- Holds the mains connection of a motor and earths it. Datum: centre of the floor's underside; x is toward the cables, y toward the fan.
- Below: a 65 mm square seat on the motor, with a gasket 1.5 mm thick to be squeezed to 1.2 mm and four M4 screws on a 52 mm square. Leads rise through a window 30 x 11 mm at y = -22 mm.
- Inside: a terminal board on two M4 screws at x = ±21, y = 10 mm, seated at height 7 mm; an M4 earth screw; a small terminal strip on an M3 screw.
- Cables: two M20 x 1.5 entries on the +x side, for fittings up to 28 mm across.
- Above: a lid 94 mm square, with four M4 screws on an 83 mm square.
- IP55; painted outside.

Paint is the trap here: it would insulate the box from the motor. Round each floor screw a stop stands 1.2 mm below the floor. The stops are machined and left bare, as are the screw seats and the earth boss, so the earth current meets bare metal on every contact face of the box. The same stops fix the gasket's squeeze at 20%, however hard the screws are tightened.

The box is die-cast A380 with 2.5 mm walls and a 3 mm floor. On the cable side the wall thickens to about 8 mm to give the M20 threads a hold. The entries stand 35 mm apart, so two 28 mm fittings clear each other by 7 mm.

A flat brim, 94 mm square and 3 mm thick, takes the lid. At its corners it goes down to 7 mm, for the M4 threads. Bosses for earth screw and strip rise to 12 mm, and those for the board to 7 mm.

The part in CadQuery (millimetres):

```python
"""Terminal box."""

import math

import cadquery as cq

STOCK = 0.5
CORNERS = [(-1, -1), (1, -1), (1, 1), (-1, 1)]
M4_CLEAR = 4.5
WINDOW_Y = -22
WINDOW = (30, 11)
BOX_SCREWS = [(26 * i, 26 * j) for i, j in CORNERS]
GASKET_GAP = 1.2
STOP_R = 3.4
BOX_W = 85
BOX_H = 29.5
BOX_WALL = 2.5
BOX_FLOOR = 3
BRIM_T = 3
EAR_T = 7
LID_W = 94
LID_SCREWS = [(41.5 * i, 41.5 * j) for i, j in CORNERS]
ENTRY_X, ENTRY_Z, ENTRY_YS = 48, 14, (-17.5, 17.5)  # M20 x 1.5
BOARD_Y = 10
BOARD_Z = 7
BOARD_EAR_X = 21
EARTH_X = 32
EARTH_Z = 12
SPOT_D = 10


def spread(height, angle):
    """Growth of a drafted outline, per side."""
    return height * math.tan(math.radians(angle))


def level(z):
    return cq.Workplane("XY", origin=(0, 0, z))


def drilled(body, plane, points, d, depth):
    """Holes that go into the plane."""
    return body.cut(plane.pushPoints(points).circle(d / 2).extrude(-depth))


def octagon(width, corner, blend=2):
    return (
        cq.Sketch()
        .rect(width, width)
        .vertices()
        .chamfer(corner)
        .reset()
        .vertices()
        .fillet(blend)
        .reset()
    )


def octagon_block(width, corner, height):
    """An octagon that widens upwards with 1 degree of draft."""
    grow = spread(height, 1)
    bottom = octagon(width, corner)
    top = octagon(width + 2 * grow, corner + (2 - math.sqrt(2)) * grow, 2 + grow)
    return (
        cq.Workplane("XY")
        .placeSketch(bottom, top.moved(cq.Location(cq.Vector(0, 0, height))))
        .loft()
    )


def box_room():
    room = octagon_block(BOX_W - 2 * BOX_WALL, 10.5, BOX_H)
    return room.faces("<Z").edges().fillet(1).translate((0, 0, BOX_FLOOR))


def cast_terminal_box():
    brim = BOX_H - BRIM_T
    lid_outline = cq.Sketch().rect(LID_W, LID_W).vertices().fillet(5.5).reset()
    box = octagon_block(BOX_W, 12, brim)
    box = box.union(level(brim).placeSketch(lid_outline).extrude(BRIM_T))

    ear_outlines = (
        lid_outline.copy()
        .rect(LID_W, 66, mode="s")
        .rect(66, LID_W, mode="s")
    )
    box = box.union(level(brim).placeSketch(ear_outlines).extrude(BRIM_T - EAR_T, taper=3))

    # The entry pad is 62 wide at the brim and narrows downwards
    pad_h = 2 * (brim - ENTRY_Z)
    entry_pad = (
        cq.Workplane("YZ", origin=(ENTRY_X, 0, ENTRY_Z))
        .placeSketch(cq.Sketch().trapezoid(62 - 2 * spread(pad_h, 2), pad_h, 92))
        .extrude(-8)
    )
    box = box.union(entry_pad).cut(box_room())

    # Bosses for the board, the earth screw and the thermistor terminals
    for x, y, top in ((BOARD_EAR_X, BOARD_Y, BOARD_Z), (EARTH_X, 0, EARTH_Z + STOCK)):
        height = top - BOX_FLOOR
        bosses = (
            level(BOX_FLOOR)
            .pushPoints([(x, y), (-x, y)])
            .circle(4.5 + spread(height, 2))
            .extrude(height, taper=2)
        )
        box = box.union(bosses)

    # The window and the screw holes narrow towards the underside
    grow = spread(BOX_FLOOR, 3)
    openings = (
        cq.Sketch()
        .push([(0, WINDOW_Y)])
        .rect(WINDOW[0] + 2 * grow, WINDOW[1] + 2 * grow)
        .reset()
        .vertices()
        .fillet(4 + grow)
        .reset()
        .push(BOX_SCREWS)
        .circle(M4_CLEAR / 2 + grow)
        .reset()
    )
    box = box.cut(level(BOX_FLOOR).placeSketch(openings).extrude(-BOX_FLOOR, taper=3))

    # stops that set the gasket's squeeze
    stops = (
        level(0)
        .pushPoints(BOX_SCREWS)
        .circle(STOP_R)
        .circle(M4_CLEAR / 2)
        .extrude(-GASKET_GAP)
    )
    return box.union(stops)


entry_face = cq.Workplane("YZ", origin=(ENTRY_X, 0, 0))

box = cast_terminal_box()
box = drilled(box, entry_face, [(y, ENTRY_Z) for y in ENTRY_YS], 20, 9)
box = drilled(box, level(BOX_H), LID_SCREWS, 4, EAR_T)
box = drilled(box, level(BOARD_Z), [(s * BOARD_EAR_X, BOARD_Y) for s in (-1, 1)], 4, BOARD_Z)
box = drilled(box, level(EARTH_Z), [(EARTH_X, 0)], 4, 9.5)
box = drilled(box, level(EARTH_Z), [(-EARTH_X, 0)], 3, 9.5)
# Unpainted faces carry the earth from its screw to the frame: the boss, the seats of the box screws and the stops
box = drilled(box, level(EARTH_Z + STOCK), [(s * EARTH_X, 0) for s in (-1, 1)], SPOT_D, STOCK)
box = drilled(box, level(BOX_FLOOR), BOX_SCREWS, SPOT_D, STOCK)

result = box
```
